An energy chain feeds a router's travelling gantry, and its moving end needs something to hang from. Datum: the chain's end on its middle line, x pointing onward, away from the chain.

The chain is 110 mm wide. Its end plate lies flat under your part, with 4.5 mm holes at x = 13, y = ±45.

The gantry offers the flat underside of a casting, level with the top of the chain's end plate plus your part's thickness. It has two M6 threads, 14 mm deep, at x = 45 and 75, y = -130. The casting carries on beyond them, away from the chain. Toward the chain it ends at y = -122, and a thin plastic housing carries on level with it, over your part.

Cables leave the chain and turn upward from x = 120, so stay short of x = 110. Chain and cables can pull with 100 N in any direction, thousands of times a week. Indoors, dusty. 100 a year.

Both faces are flat and parallel, so a flat plate does it, with no bend. It is laser cut from S235, drilled and tapped in a jig and powder coated.

The plate is 90 mm wide and 202 mm long. It covers the chain's width on one end and runs 14 mm past the M6 screws on the other. That heel presses up against the casting when the chain pulls down. With 100 N at 144 mm from the heel, the two screws share 100 x 144 / 14 = 1,030 N. An upward pull is harder on them: the plate then tips on the casting's edge, 8 mm from the screws, and they share 100 x 122 / 8 = 1,525 N, with no help counted from the plastic housing. M6 takes either easily.

Thickness is 8 mm. Bending at the screws is 100 x 130 = 13 N m. Their holes leave 76.8 x 8² / 6 = 819 mm³, so the stress is about 16 MPa, low enough for endless cycles. It also gives the M4 chain screws two diameters of thread, so no nuts are needed above.

Ending at x = 90 leaves the cables 30 mm.

CAD program (OpenSCAD, mm):

```openscad
// X chain arm.

$fn = 96;

CLEARANCE_M6 = 6.6;  // ISO 273
TAPPED_M4 = 4;
SUPPORT_Y = 907;
SUPPORT_WALL = 16;
FLOOR_SCREWS = [55, 85];
CHAIN_W = 110;
CHAIN_TAB = 13;
CHAIN_SCREWS = 45;
X_CHAIN_AT = [-2340, 1045, 308];
X_CHAIN_END = -130;
ARM_T = 8;
ARM_W = 90;
CORNER_R = 5;

X_ARM_ROOT = SUPPORT_Y + SUPPORT_WALL / 2 - X_CHAIN_AT[1];

eps = 0.01;

module oblong(xs, ys, radius) {
    offset(r = radius)
        offset(delta = -radius)
            translate([xs[0], ys[0]])
                square([xs[1] - xs[0], ys[1] - ys[0]]);
}

module drill(d, points, depth) {
    for (p = points)
        translate([p[0], p[1], -eps])
            cylinder(d = d, h = depth + 2 * eps);
}

difference() {
    linear_extrude(ARM_T)
        oblong([0, ARM_W], [X_ARM_ROOT - 14, CHAIN_W / 2 + 3], CORNER_R);

    // screws
    drill(CLEARANCE_M6, [for (x = FLOOR_SCREWS) [-x - X_CHAIN_END, X_ARM_ROOT]], ARM_T);

    // chain
    drill(TAPPED_M4, [for (y = [-CHAIN_SCREWS, CHAIN_SCREWS]) [CHAIN_TAB, y]], ARM_T);
}
```
